A drag chain feeds cables to a carriage low in a food kiosk. Its lower run needs a tray, which must also stop a removable drip pan that the attendant pushes in from the front.

Origin: the chain's fixed end, on its centreline; x along the travel, y to the rear. The chain is 16 across, and its lower run lies between x = 0 and about 420. Two level supports carry the tray, with M4 threads on the centreline at x = 20 and 370. Behind, a beam starts at y = 25.

The pan stands at the same level. Its foot is 122 wide, its sides lean out by 3 degrees, and its rim is 162 wide. A bracket on the carriage sweeps past at rim height, out to y = -13. Rim and bracket must stay at least 3 apart.

Some drips and damp. 200 a year.

The pan decides where the front wall stands. With the wall 16 high, the pan's side touches its top edge, and from there the rim overhangs by 81 - 61.8 = 19.2. Putting the wall's face at y = -37 stops the rim at y = -17.8, which is 4.8 from the sweeping bracket.

The rear wall stands at y = 16, so the chain has 7 behind it and the beam is 9 away. Overall the tray is 53 wide and 460 long, from x = -20 to 440, so the chain's lower run always has a floor under it. The ends stay open for the chain and its cables.

It is one laser-cut blank of 1 mm DC01 with two bends, zinc plated against the damp. The folded walls stiffen it between its two supports. Two 4.5 holes on the chain's centreline take the M4 screws.

The part in CadQuery (millimetres):

```python
"""Chain trough.

The origin is the middle of its underside, which lies at x = 210, y = -10.5 from the chain's fixed end.
The constants below count x from that end too, but y from the kiosk's middle, where the chain's centreline is at -150.
"""

import cadquery as cq

CLEAR = {3: 3.4, 4: 4.5, 5: 5.5, 6: 6.6, 8: 9}  # clearance holes
BACK_T = 1
CASTOR_X = 370
SILL_XS = (-CASTOR_X, 20, CASTOR_X)
TROUGH_Y, TROUGH_H, TROUGH_ENDS = -150, 16, (-20, 440)  # for the drag chain
TROUGH_WALLS = (-187, -134)  # the front one stops the drip pan, whose rim so stays out of the carriage's way

w = TROUGH_ENDS[1] - TROUGH_ENDS[0]
y = (TROUGH_WALLS[1] - TROUGH_WALLS[0]) / 2
t = BACK_T

# The section of the bent sheet: each bend has a radius of t inside and 2 t outside
trough = (
    cq.Workplane("YZ")
    .moveTo(-y, TROUGH_H)
    .lineTo(-y, 2 * t)
    .tangentArcPoint((-y + 2 * t, 0), relative=False)
    .lineTo(y - 2 * t, 0)
    .tangentArcPoint((y, 2 * t), relative=False)
    .lineTo(y, TROUGH_H)
    .lineTo(y - t, TROUGH_H)
    .lineTo(y - t, 2 * t)
    .tangentArcPoint((y - 2 * t, t), relative=False)
    .lineTo(-y + 2 * t, t)
    .tangentArcPoint((-y + t, 2 * t), relative=False)
    .lineTo(-y + t, TROUGH_H)
    .close()
    .extrude(w / 2, both=True)
)

holes = (
    cq.Workplane("XY")
    .pushPoints([(x - sum(TROUGH_ENDS) / 2, TROUGH_Y - sum(TROUGH_WALLS) / 2) for x in SILL_XS[1:]])
    .circle(CLEAR[4] / 2)
    .extrude(BACK_T)
)

result = trough.cut(holes)
```
